At the end of a folding arm that carries wafer cassettes, this upright shaft turns the hand. The hand's plate bolts on top of it with three M4 screws on a 21 mm circle, at 0°, 120° and 240°. Down from that face, two 6800 bearings (10 x 19 x 5, inner ring 12.9 outside) fill 6 to 11 mm and 36 to 41 mm, and their housing begins at 6 mm. A toothed pulley with a 10 mm bore fills 41 to 52 mm; its M4 set screw points at the axis from 180°, at 46.5 mm. Cassette and hand load the shaft with about 5 N m of bending. Clean room, light grease only; 300 a year.

The bearings fix the journal at 10 mm, so I check that first. Five N m on a 10 mm section gives about 51 MPa, which stainless 304 carries easily, and it needs no coating that could flake in a clean room. With 30 mm between bearing centres, each bearing takes about 170 N.

A flange 30 mm across and 5 mm thick takes the hand's three M4 threads with metal left outside them. Under it a 1 mm step of 12.5 mm bears on the upper bearing's inner ring alone, as that ring measures 12.9 mm, and keeps the flange off the housing.

The shaft is 52 mm long and ends flush with the pulley. A flat 4.6 mm from the axis runs the pulley's 11 mm, so the set screw holds the angle and its burr cannot jam the bore. Journal and step are turned in one chucking, to run true; the flat is ground.

CAD program (CadQuery, mm):

```python
"""Wrist shaft."""

import cadquery as cq

LOWER_TOP = 54
UPPER_TOP = 100
JOINT_FLANGE = 5
SHAFT_FLANGE_D = 30
COLLAR_L = 1
BEARING_BORE = 10
WRIST_Z = UPPER_TOP + 2 * JOINT_FLANGE + COLLAR_L
SHAFT_SCREW_M, SHAFT_SCREW_CIRCLE, SHAFT_SCREW_COUNT = 4, 21, 3
PULLEY_W = 11
BELT_Z = (JOINT_FLANGE, LOWER_TOP + JOINT_FLANGE)  # undersides of the pulleys
WRIST_SHAFT_L = WRIST_Z - BELT_Z[1]
SHAFT_FLAT = 4.6


def flanged_shaft(long):
    shaft = cq.Workplane("XY").circle(BEARING_BORE / 2).extrude(-long).faces("<Z").edges().chamfer(0.5)
    collar = cq.Workplane("XY").circle(12.5 / 2).extrude(-JOINT_FLANGE - COLLAR_L)
    flange = cq.Workplane("XY").circle(SHAFT_FLANGE_D / 2).extrude(-JOINT_FLANGE)
    holes = (
        cq.Workplane("XY")
        .polarArray(SHAFT_SCREW_CIRCLE / 2, 0, 360, SHAFT_SCREW_COUNT)
        .circle(SHAFT_SCREW_M / 2)
        .extrude(-JOINT_FLANGE)
    )
    return shaft.union(collar).union(flange).cut(holes)


long = WRIST_SHAFT_L

flat = (
    cq.Workplane("XY")
    .box(BEARING_BORE - SHAFT_FLAT, BEARING_BORE, PULLEY_W, centered=(False, True, False))
    .translate((-BEARING_BORE, 0, -long))
)

result = flanged_shaft(long).cut(flat)
```
